Ten a year of a small adapter that takes the turn of a hobby servo up to a shaft coupling. Heights are from the horn's outer face, on the servo's axis.

The plastic horn is a cross, 30 mm over its arms. The arms are 2.5 thick, with a pilot hole for a 2.2 mm screw in each at 11.5 mm radius, and there's 2.5 mm of air between them and the servo's case. An M3 centre screw stands up from the face, with a head 5.6 wide and 2.4 high.

The coupling's hub is 20 mm across, with an 8 mm bore, 7 mm long. Its lower end must sit at 10.4 mm, and an M4 set screw presses inward halfway up it. Torque is 0.4 N m at stall, both ways; the coupling takes up misalignment. Dry indoor use.

The adapter is round from end to end, and the set screw needs metal to press on. So this is a turned piece in aluminium 6061, with a flat milled and the flange drilled afterwards.

The flange is 30 mm across, like the horn, and 5 thick. An 8 mm screw then goes right through the 2.5 mm arm and ends 0.5 behind it, 2 mm short of the case. Each of the four screws carries 0.4 / (4 x 0.0115) = 8.7 N. A recess 7 wide and 3 deep clears the centre screw's head.

Above the flange a 12 mm neck leaves room for the screw heads. It ends at 10.4 in a shoulder 2 mm wide, which sets the coupling's height without measuring. The stub is 7.97 mm for the 8 mm bore. Its flat, 3.2 from the axis, runs the full 7 mm, so the set screw leaves no burr on the round.

The part in CadQuery (millimetres):

```python
"""Drive flange. Screwed to the base servo's horn; the coupling stops on its shoulder."""

import cadquery as cq

THIN = 3
M2_CLEAR = 2.4
HORN_ACCESS = 7  # hole over a standard horn's centre screw
WASHER_T = 0.5


class STANDARD:  # standard-size hobby servo, 25-tooth spline
    ear_t = 2.5
    up = 10
    boss_h = 1.6
    spline_h = 3.8
    arms = 4
    horn_r = 11.5


HORN_CAP = 1.2  # a horn's wall over the spline's end
STANDARD.tip = STANDARD.up + STANDARD.boss_h + STANDARD.spline_h
STANDARD.face = STANDARD.tip + HORN_CAP  # the horn's outer face
LEG_H = 115
POST_L = 45
WOOD_INSERT_RISE = 1
POST_TOP = LEG_H - WOOD_INSERT_RISE
BUSH_FLANGE_T = 1
SERVO_PLATE_Z = POST_TOP - POST_L - WASHER_T - THIN
BASE_SERVO_Z = SERVO_PLATE_Z - STANDARD.ear_t
COUPLING_L = 23
COUPLING_BORE = 8
COUPLING_HUB = 7
COUPLING_LIFT = 1  # free gap above the coupling
COUPLING_TOP = LEG_H - BUSH_FLANGE_T - COUPLING_LIFT
COUPLING_Z = COUPLING_TOP - COUPLING_L
STUB_D = COUPLING_BORE - 0.03  # the two shaft ends in the coupling
DRIVE_Z = BASE_SERVO_Z + STANDARD.face
DRIVE_D, DRIVE_T, DRIVE_NECK, DRIVE_RECESS_DEPTH = 30, 5, 12, 3  # the flange on the horn; its recess takes the centre screw
DRIVE_SHOULDER = COUPLING_Z - DRIVE_Z
DRIVE_L = DRIVE_SHOULDER + COUPLING_HUB
BASE_FLAT = 3.2  # on the stub, from the axis
EDGE = 0.5


def turned(profile):
    """A round piece, from the (radius, z) corners of its half section."""
    return cq.Workplane("XZ").polyline(profile).close().revolve(360, (0, 0, 0), (0, 1, 0))


def cut_flat(body, flat, start, length, d):
    """A flat toward +y on a shaft along z."""
    return body.cut(
        cq.Workplane("XY", origin=(0, flat + d / 2, start)).rect(d, d).extrude(length))


flange, neck, stub = DRIVE_D / 2, DRIVE_NECK / 2, STUB_D / 2
drive = turned([
    (0, 0), (flange, 0), (flange, DRIVE_T), (neck, DRIVE_T), (neck, DRIVE_SHOULDER), (stub, DRIVE_SHOULDER),
    (stub, DRIVE_L - EDGE), (stub - EDGE, DRIVE_L), (0, DRIVE_L)])
drive = drive.cut(cq.Workplane("XY").circle(HORN_ACCESS / 2).extrude(DRIVE_RECESS_DEPTH))
drive = cut_flat(drive, BASE_FLAT, DRIVE_SHOULDER, COUPLING_HUB, STUB_D)
drive = drive.cut(
    cq.Workplane("XY")
    .polarArray(STANDARD.horn_r, 0, 360, STANDARD.arms)
    .circle(M2_CLEAR / 2)
    .extrude(DRIVE_T))

result = drive
```
